Six braces stiffen the corner between a robot column and its foot plate; please design the one that is used six times, 1,200 a year.

The datum is the corner where the tube's outside meets the top of the foot. The tube is 480 mm across with a 12 mm wall, and a ring weld runs round it in that corner. The foot extends 210 mm outward from the tube. Above, the tube is free for a metre.

Anchor nuts stand 160 mm from the tube's face, at least 100 mm to either side of the brace's middle.

The column can be tipped by 8 kNm from any direction. If the braces took it all, the worst one would pass 11 kN between tube and foot. It is welded in place and painted.

The load is small for steel; the brace is there to lead it gradually from a thin tube into a thick plate. So it is tall: 490 mm up the tube and 190 mm along the foot. The last 20 mm of the foot stays free for the weld round the toe.

Cut from 20 mm S235, its sole is 175 mm long, and 11 kN over 175 × 20 mm is about 3 MPa. The anchors' sockets have some 90 mm beside it.

The inner corner is cut off by 15 mm, so that the brace clears the tube's ring weld. The toe is 25 mm high and the top 45 mm wide, because a sharp point would burn away under the arc.

A flat outline with straight edges suits the laser. The open edges are broken afterwards, to hold paint.

The part in FreeCAD (millimetres):

```python
"""Foot gusset."""

import FreeCAD as App
import Part
from FreeCAD import Vector

GUSSET_THICK = 20
FOOT_GUSSET = [(15, 0), (190, 0), (190, 25), (45, 490), (0, 490), (0, 15)]

start = -GUSSET_THICK / 2

points = [Vector(u, start, v) for u, v in FOOT_GUSSET]
outline = Part.makePolygon(points + points[:1])

result = Part.Face(outline).extrude(Vector(0, GUSSET_THICK, 0))
Part.show(result)
```
